- Common conductor for one pole of a rack power strip; three lie side by side, 7 mm apart. 60,000 a year.
- Datum: the strip's mid-length and face plane; depths run backward.
- Ten outlet contacts at 30 mm pitch, from x = -69.75 to 200.25 mm (each up to 2 mm off), on an axis 20.2 mm deep.
- One more contact at x = -108 mm, 37.7 mm deep. Each contact is 7 mm wide, slides on from an end and is soldered.
- The supply lead joins at the left end, left of x = -124 mm, at 37.7 mm depth.
- In the way: socket trays that end at x = -98.3 mm and begin again at x = -79.5 mm; a screw boss 16.2 mm deep at x = -89 mm; an end cap at x = 216 mm.
- 16 A, at no more than 3.5 A/mm². At least 3 mm of air to the next rod.

Sixteen amps at 3.5 A/mm² need 4.6 mm². Copper wire of 3 mm has 7.07 mm² and runs at 2.3 A/mm², and leaves 4 mm of air at the 7 mm spacing. Round wire also lets the contacts slide on at any angle and needs only cutting, bending and tinning.

The two depths differ by 17.5 mm, so the rod steps once, at x = -89 mm. There it passes between the trays and 2.5 mm behind the screw boss. Both bends have a centreline radius of 4.5 mm, 1.5 times the wire, and stay within x = -93.5 to -84.5 mm.

Both ends are straight: ten contacts go on from the right, one from the left. The rod runs from x = -131.5 mm, which leaves 7.5 mm for the lead's joint, to x = 208 mm, just past the last contact and 8 mm short of the cap.

The model, in FreeCAD:

```python
"""Bus rod. Runs behind the outlets, then steps back to the deeper contact at the left.

z = 0 is the face plane and z points forward, so depths are negative.
"""

import math

import FreeCAD as App
import Part
from FreeCAD import Vector

PLAY = 0.2
BEZEL_T = 1.5
FLOOR = 2
CORE_L = 18
SOCKET_L = CORE_L + FLOOR
ROD_D, ROD_BEND, ROD_JOG_X, ROD_START, ROD_END = 3, 4.5, -89, -131.5, 208
ROD_Z = -SOCKET_L - PLAY - ROD_D / 2
DOCK_Z = -16

front, rear = BEZEL_T + ROD_Z, DOCK_Z + ROD_Z
start = Vector(ROD_START, 0, rear)
rear_in = Vector(ROD_JOG_X - ROD_BEND, 0, rear)
rear_out = Vector(ROD_JOG_X, 0, rear + ROD_BEND)
front_in = Vector(ROD_JOG_X, 0, front - ROD_BEND)
front_out = Vector(ROD_JOG_X + ROD_BEND, 0, front)
end = Vector(ROD_END, 0, front)

# midpoint of each bend, measured from its centre
d = ROD_BEND * math.sqrt(0.5)
rear_mid = Vector(ROD_JOG_X - ROD_BEND + d, 0, rear + ROD_BEND - d)
front_mid = Vector(ROD_JOG_X + ROD_BEND - d, 0, front - ROD_BEND + d)

path = Part.Wire([
    Part.LineSegment(start, rear_in).toShape(),
    Part.Arc(rear_in, rear_mid, rear_out).toShape(),
    Part.LineSegment(rear_out, front_in).toShape(),
    Part.Arc(front_in, front_mid, front_out).toShape(),
    Part.LineSegment(front_out, end).toShape(),
])
profile = Part.Wire([Part.makeCircle(ROD_D / 2, start, Vector(1, 0, 0))])
rod = path.makePipeShell([profile], True, False)

result = rod
Part.show(result)
```
